Two flat socket plates on a welding robot set need a seal, one on the arm's base and one on the positioner. Each is 3 mm steel sheet, 184 × 146 mm with 6 mm corner radii. It covers a window of 154 × 116 mm with 12 mm corner radii, centred on it, in a flat painted or ground face.

Six M5 screws hold the plate. Measured from its centre they stand at (±84.5, ±65.5) and (0, ±65.5) mm. The joint should keep out dust and water jets (IP65). Oil mist and grease get on it, and dealers take the plates off for service. Closed, the gap between plate and face should be 0.85 mm. That makes 600 seals a year.

The plate is thin and its screws are up to 131 mm apart, so the seal must close on little pressure. A cord in a groove would need a groove milled in both frames. A flat gasket needs none, and comes off in one piece with the plate.

It is cut from soft closed-cell NBR sponge, 1.5 mm thick, which stands oil and grease. A knife cuts it, not a laser, because many such sponges hold PVC; no die has to be kept for it. Solid NBR sheet 1 mm thick would be squeezed by 15% in the 0.85 mm gap, but it does not close on little pressure. At a modulus of about 4 MPa it pushes back with at least 0.6 MPa, or 9 N on each millimetre of a 15 mm band. Even with its ends held stiff, a 30 mm wide strip of the steel sheet would bow by about 0.5 mm between screws 131 mm apart, over three times the squeeze of 0.15 mm, so the joint would be nearly loose there.

The gap squeezes the sponge by 43%; at no more than 0.1 MPa the steel bows by about 0.08 mm with its ends held stiff, and by about 0.4 mm if they can tilt, which still leaves a squeeze of 17%. The gasket alone would not stop the screws at 0.85 mm, so its screw holes are 7.5 mm wide and each grips a steel ring, 8 mm across, 5.5 mm in bore and 0.85 mm thick. The rings set the gap, and come off with the gasket. They are pieces of their own, six to a gasket, and are not in this model.

The outline follows the plate and the opening follows the window, which leaves a band 15 mm wide all round. The 7.5 mm screw holes lie in the middle of that band, so there is sponge on both sides of each screw, 3.5 mm wide beside the rings, and the screws hold the gasket in place during fitting. Whether the gasket reaches IP65 between the widest-spaced screws has to be tested.

CAD program (CadQuery, mm):

```python
"""Connector gasket."""

import cadquery as cq

GASKET = 1.5  # thickness of the free sponge
RING_HOLE = 7.5  # grips a steel ring 8 across, as thick as the gap, round each screw


def corners(w, h):
    return [(w / 2, h / 2), (-w / 2, h / 2), (-w / 2, -h / 2), (w / 2, -h / 2)]


WINDOW_W = 154
WINDOW_H = 116
PANEL_W, PANEL_H = 184, 146
PANEL_BOLTS = corners(PANEL_W - 15, PANEL_H - 15) + [(0, (PANEL_H - 15) / 2), (0, -(PANEL_H - 15) / 2)]


def make_connector_gasket():
    window = cq.Workplane("XY").rect(WINDOW_W, WINDOW_H).extrude(GASKET).edges("|Z").fillet(12)
    return (
        cq.Workplane("XY")
        .rect(PANEL_W, PANEL_H)
        .extrude(GASKET)
        .edges("|Z")
        .fillet(6)
        .cut(window)
        .copyWorkplane(cq.Workplane("XY", origin=(0, 0, GASKET)))
        .pushPoints(PANEL_BOLTS)
        .hole(RING_HOLE)
    )


result = make_connector_gasket()
```
